The belly of a glider has an opening of 280 x 400 mm with 20 mm corners, in plastic skin 10 mm thick. A hatch closes it flush. We need the seat inside the hull against which that hatch seals and latches. Datum: the middle of the opening, x across, y along.

- The belly is flat here. The seat is bonded to its inner face.
- A gasket is glued to the seat's outer face, and the hatch presses on it from outside.
- Two quarter-turn latches sit on the hatch at x ±104, y 0. Their bodies reach x ±116. Each 18 mm wide tongue turns outwards behind the seat as far as x ±137, and pulls with up to 0.6 kN.
- A tray on the hatch passes through: 150 mm wide, y ±170.

Sea water outside, bilge water inside. Yearly need: two.

The seat must hold a flat sealing face on a flexible plastic skin while two tongues pull on its inner edge. A flat ring of 6 mm 6061-T6 plate does this. It is laser-cut, so two a year need no tool, and anodised against sea water.

Outside it measures 316 x 436 mm, which laps the skin by 18 mm all round for the adhesive. Inside it is 244 x 364 mm, which leaves an 18 mm ledge for the gasket. That opening clears the latch bodies by 6 mm and the tray's ends by 12 mm, and gives each tongue 15 mm of hold.

The middle of that hold lies 10.5 mm inside the skin's edge. Even if only the 18 mm under the tongue carried the load, the stress would be 600 x 10.5 / (18 x 6² / 6) = 58 MPa. The ring has no holes, so nothing can leak through it.

The model, in build123d:

```python
"""Receiver hatch ring."""

import math
from build123d import *

HATCH = dict(battery=(802, 230, 260), receiver=(1192, 280, 400))  # y, width, length; flush with the belly
RING_T = 6
RING_LEDGE = 18
RING_LAP = 18
SEALED_NUT = (9, 14, 2)
UNDER = (Align.CENTER, Align.CENTER, Align.MAX)


def round_the_edge(size, counts, inset):
    """Places evenly spaced along the sides of a rounded rectangle; those at the corners stand a little further in."""
    xs, ys = ([(length - 2 * inset) * (k / (count - 1) - 0.5) for k in range(count)] for length, count in zip(size, counts))
    ends = lambda x, y: (x in (xs[0], xs[-1])) + (y in (ys[0], ys[-1]))
    return [tuple(v - math.copysign(3, v) * (ends(x, y) - 1) for v in (x, y)) for x in xs for y in ys if ends(x, y)]


def holes(places, d, depth=100, lead=0, point=False):
    """Cuts holes down from the places in the part that is being built, with a lead-in chamfer or the drill's point."""
    with Locations(*places):
        Cylinder(d / 2, depth, align=UNDER, mode=Mode.SUBTRACT)
        if lead:
            Cone(d / 2 - lead, d / 2 + lead, 2 * lead, align=UNDER, mode=Mode.SUBTRACT)
        if point:
            with Locations((0, 0, -depth)):
                Cone(0, d / 2, 0.3 * d, align=UNDER, mode=Mode.SUBTRACT)


HATCH_SCREWS = round_the_edge(HATCH["battery"][1:], (4, 5), RING_LEDGE / 2)
name = "receiver"
outer = RING_LAP
thickness = RING_T

_, width, length = HATCH[name]
with BuildPart() as part:
    with BuildSketch():
        RectangleRounded(width + 2 * outer, length + 2 * outer, 20 + outer)
        RectangleRounded(width - 2 * RING_LEDGE, length - 2 * RING_LEDGE, 6, mode=Mode.SUBTRACT)
    extrude(amount=thickness)
    if name == "battery":
        holes([(x, y, thickness) for x, y in HATCH_SCREWS], SEALED_NUT[0] + 0.2)

result = part.part
```
